The moving link of an exoskeleton leg bolts to this part, the front half of a planet carrier. Heights run from the link's face; angles from one planet pin.

- Link: six M3 on 25 mm, at 30° and every 60°.
- Housing: 34.5 mm opening, 0.5 to 3.5 mm.
- Main bearing 30 x 37 x 4, from 3.5 to 7.5 mm, tight inside. Its inner ring's face ends at 32 mm; the seal beside it must run free.
- Three 4 m6 pins, 18 mm long, on 10.2 mm radius, held tight here, ending at 18.1 mm.
- Rear carrier meets it at 7.5 mm. Three M3 x 10 screws on 25 mm, at 60°, 180° and 300°, heads sunk.
- Shaft bearing 13 x 4 mm, 2.5 to 6.5 mm, fitted from the front; a 6 mm toothed shaft passes behind it.
- 24.78 N m at stall, 810 N per pin; 900 N radial and 225 N outward at the face.
- Grease behind. 1,000 a year.

Everything here crowds into 34 mm, so the part is 7075-T6, a strong aluminium, turned from both ends. Pin bores and link threads are then cut in one set-up.

The 34 mm rim runs 0.25 mm inside the housing. Behind it a 32 mm shoulder, 0.3 mm high, touches only the bearing's inner ring and keeps the rim off the seal. The journal is 30.01 mm for a light press.

Pin bores go right through at 3.98 mm, so each pin is gripped over about 7 mm. The shaft bearing presses into a 12.99 mm bore against a 1 mm thick shoulder, open to 11 mm for the shaft.

Screw heads sink 3.1 mm, leaving 4.4 mm of metal under them. The link's threads are 5 mm deep in blind holes that end about 1 mm short of the rear face, which keeps the grease in.

CAD program (CadQuery, mm):

```python
"""Output flange."""

import math
import cadquery as cq

GEARS_AT = 7.5
EDGE, LEAD = 0.2, 0.3  # broken edges, lead-in chamfers
M3 = dict(d=3, pitch=0.5, head=5.5, high=3, key=2.5, clear=3.2, bore=5.8)
HEAD_SUNK = 0.1
DRILL_POINT = 140
BIG_D = 30
BIG_B = 4
BIG_INNER = 32
SMALL_OD = 13
SMALL_B = 4
FRONT_BIG_AT = GEARS_AT - BIG_B
FRONT_SMALL_AT = 2.5
FRONT_SHOULDER_D = 11
SEAT_PRESS = 0.01
BIG_SEAT_D = BIG_D + SEAT_PRESS
FRONT_SMALL_SEAT = SMALL_OD - SEAT_PRESS
PLANETS = 3
PIN_R = 10.2
PIN_D = 4
FLANGE_D, FLANGE_PCD, OUTPUT_HOLES = 34, 25, 6
OUTPUT_TAP, OUTPUT_DRILL = 5, 6
FLANGE_RELIEF = 0.3  # keeps the flange off the bearing's seal
PIN_PRESS = 0.02


def broken(corners):
    """The points of a closed section (r, z); a third number chamfers that corner."""
    points = []
    for before, here, after in zip(corners[-1:] + corners, corners, corners[1:] + corners[:1]):
        if len(here) == 2:
            points.append(here)
            continue
        for other in (before, after):
            share = here[2] / math.dist(here[:2], other[:2])
            points.append(tuple(here[k] + (other[k] - here[k]) * share for k in (0, 1)))
    return points


def turned(corners):
    return cq.Workplane("XZ").polyline(broken(corners)).close().revolve(360, (0, 0, 0), (0, 1, 0))


def drilled(thread, tap, drill):
    """A blind tapped hole from z = 0 upward: thread, core hole and the drill's point."""
    major, core = thread["d"] / 2, (thread["d"] - thread["pitch"]) / 2
    point = core / math.tan(math.radians(DRILL_POINT / 2))
    return turned([(0, 0), (major, 0), (major, tap), (core, tap), (core, drill), (0, drill + point)])


flange = turned([
    (FRONT_SMALL_SEAT / 2, 0, LEAD), (FLANGE_D / 2, 0, EDGE), (FLANGE_D / 2, FRONT_BIG_AT - FLANGE_RELIEF), (BIG_INNER / 2, FRONT_BIG_AT - FLANGE_RELIEF),
    (BIG_INNER / 2, FRONT_BIG_AT), (BIG_SEAT_D / 2, FRONT_BIG_AT), (BIG_SEAT_D / 2, GEARS_AT, LEAD), (FRONT_SHOULDER_D / 2, GEARS_AT),
    (FRONT_SHOULDER_D / 2, FRONT_SMALL_AT + SMALL_B), (FRONT_SMALL_SEAT / 2, FRONT_SMALL_AT + SMALL_B)])

pin_r, mouth_r = (PIN_D - PIN_PRESS) / 2, PIN_D / 2 + LEAD
pin_hole = turned([(0, 0), (mouth_r, 0), (pin_r, mouth_r - pin_r), (pin_r, GEARS_AT), (0, GEARS_AT)])
pin_holes = cq.Workplane("XY").polarArray(PIN_R, 0, 360, PLANETS).eachpoint(pin_hole.val())

screws = cq.Workplane("XY").polarArray(FLANGE_PCD / 2, 180 / PLANETS, 360, PLANETS)
screw_heads = screws.circle(M3["bore"] / 2).extrude(M3["high"] + HEAD_SUNK)
screw_shanks = (
    cq.Workplane("XY")
    .polarArray(FLANGE_PCD / 2, 180 / PLANETS, 360, PLANETS)
    .circle(M3["clear"] / 2)
    .extrude(GEARS_AT)
)

hole = drilled(M3, OUTPUT_TAP, OUTPUT_DRILL)
output_holes = (
    cq.Workplane("XY")
    .polarArray(FLANGE_PCD / 2, 180 / OUTPUT_HOLES, 360, OUTPUT_HOLES)
    .eachpoint(hole.val())
)

for tools in (pin_holes, screw_heads, screw_shanks, output_holes):
    for tool in tools.solids().vals():
        flange = flange.cut(cq.Workplane(obj=tool))

result = flange
```
